A patient rests each forearm on a pad that sits on a chromed steel tube, 25 mm in diameter. We need the seat between tube and pad; 300 a year.

Take the pad's centre, on top of the tube, as datum. The tube is straight from 79 mm behind it to 122 mm ahead, then it bends down at the rear and ends at the front. The pad has a flat wooden base, 168 mm along the tube, 88 mm across and 12 mm thick, which takes 4 × 12 mm countersunk wood screws from below. The seat must stay hidden under it, and sleeves and fingers will touch its edges.

If a patient stands on their forearms, each pad carries 662 N, and it may all come on one side. The pad should be replaceable. Finish to match the tube.

The tube offers only a line of contact, so the seat is a flat plate welded along it: S355, the tube's steel, which can be chromed together with it.

At 150 × 76 mm it supports most of the wooden base and stays 6 to 9 mm inside its edge. It also ends 4 mm before the tube's rear bend. Four screw holes stand 110 mm apart along the tube and 52 mm across, so a driver reaches them past the tube.

In the worst case all 662 N press on one long edge of the wooden base, 44 mm from the tube's axis: 29.1 N m. Along the weld line the plate offers 150 × 3² / 6 = 225 mm³, so 3 mm gives at most 129 MPa, and S355 yields at 355 MPa.

The 4.5 mm holes are countersunk to 8 mm from below, and the screw heads lie flush where a hand may pass. The corners have a 10 mm radius. The plate is laser-cut, then tumbled to take off its sharp edges.

CAD program (FreeCAD, mm):

```python
"""Pad plate. x runs along the tube, z up; the origin lies in the middle of the plate's thickness, 1.5 above the datum on top of the tube."""

import FreeCAD as App
import Part
from FreeCAD import Vector

SIDES = -1, 1
CLEARANCE = {3: 3.4, 4: 4.5, 5: 5.5, 6: 6.6, 8: 9}  # ISO 273 medium

PAD_PLATE = (150, 76, 3)
PAD_SCREWS = (110, 52)


def hole(at, along, d, depth, sink):
    """A hole from at, in the direction along."""
    drilled = Part.makeCylinder(d / 2, depth, at, along)
    return drilled.fuse(Part.makeCone(sink / 2, 0, sink / 2, at, along))


def plate(length, width, thickness, radius, holes):
    """A flat piece, half on each side of z = 0."""
    part = Part.makeBox(length, width, thickness, Vector(-length / 2, -width / 2, -thickness / 2))
    corners = [e for e in part.Edges if abs(e.Length - thickness) < 1e-6]
    part = part.makeFillet(radius, corners)
    return part.cut(holes).removeSplitter()


def grid(dx, dy):
    return [(i * dx / 2, j * dy / 2) for i in SIDES for j in SIDES]


PAD_PLATE_HOLES = [hole(Vector(x, y, -PAD_PLATE[2] / 2), Vector(0, 0, 1), CLEARANCE[4], PAD_PLATE[2], sink=8) for x, y in grid(*PAD_SCREWS)]


def make_pad_plate():
    return plate(*PAD_PLATE, 10, PAD_PLATE_HOLES)


result = make_pad_plate()
Part.show(result)
```
